- Needed: the pivot for the two joints of a prosthetic finger, the same piece at both.
- It is fixed in a cast aluminium segment with two ears. The rivet's head and tail bear on faces 12.4 mm apart: the ears' outer faces at the middle joint, the floors of their recesses at the base joint. There each ear is 1.3 mm thick, and its hole is 2.52 mm.
- Between the ears it carries bronze bushes with a 2.55 mm bore, which swing on it. There is one beside each ear, 0.2 mm from it, 1.7 mm long at the base joint and 2.5 mm at the middle joint.
- At the base joint the ears have round recesses of 4.2 mm, 0.5 mm deep, and nothing may stand above them, because the next finger moves alongside.
- Worst load: about 280 N across the pivot.
- It must not work loose in years of use, with sweat and dust about.
- 1,600 a year.

A screw could back out as the joint swings, and its head would not fit a recess 0.5 mm deep. A rivet does both jobs, provided that setting it does not squeeze the ears onto the bushes.

The shank is 2.5 mm and 12.4 mm long under the head. In double shear 280 N gives 280 / (2 x 4.9) = 29 MPa. Bending is worse. At the middle joint half the load, 140 N, has a lever from the middle of the bush to the middle of the ear, 1.25 + 0.2 + 0.65 = 2.1 mm, which gives 140 x 2.1 / 1.53 = 192 MPa. Annealed 304 yields at about 205 MPa, so the shank holds, but with little to spare. The head is 3.8 mm across and 0.5 mm thick, flush in the base joint's recess, with a centre dimple.

The tail is bored to 1.7 mm, which leaves a rim of 0.4 mm. Rolling that rim out to 3.4 mm takes little force, so the shank does not swell in the bushes and the ears stay apart. The set rim is 0.35 mm high, so at the base joint it lies below the surface. Stainless 304 is ductile enough to roll and withstands sweat. The piece is turned from bar, with a straight tail; the model shows it set. The rolled rim takes as much metal as 0.35 x (3.4² - 1.7²) / (2.5² - 1.7²) = 0.9 mm of the tube, so the shank is turned 13.3 mm long under the head and bored 1 mm deep.

The model, in build123d:

```python
"""Pivot rivet, shown set; it is turned with a straight tail."""

from build123d import *

PIVOT = 2.5
RIVET_GRIP, RIVET_HEAD_D, RIVET_HEAD_T, RIVET_DIMPLE, RIVET_HOLLOW, RIVET_ROLL = 12.4, 3.8, 0.5, 0.7, 1.7, (3.4, 0.35)  # the hollow tail is rolled over to this diameter and height


def turned(profile):
    """The solid that an outline of (radius, z) sweeps about z."""
    with BuildPart() as part:
        with BuildSketch(Plane.XZ):
            Polygon(*profile, align=None)
        revolve(axis=Axis.Z)
    return part.part


def rivet(tail):
    """z runs from under the head, which has a centre dimple, toward the hollow tail."""
    r, hollow, head = PIVOT / 2, RIVET_HOLLOW / 2, RIVET_HEAD_D / 2
    return turned([(0, RIVET_DIMPLE - RIVET_HEAD_T), (RIVET_DIMPLE, -RIVET_HEAD_T), (head, -RIVET_HEAD_T), (head, 0), (r, 0), *tail, (hollow, tail[-1][1]), (hollow, RIVET_GRIP - 0.1), (0, RIVET_GRIP - 0.1 - 0.6 * hollow)])


d, high = RIVET_ROLL

result = rivet([(PIVOT / 2, RIVET_GRIP), (d / 2, RIVET_GRIP), (d / 2, RIVET_GRIP + high)])
```
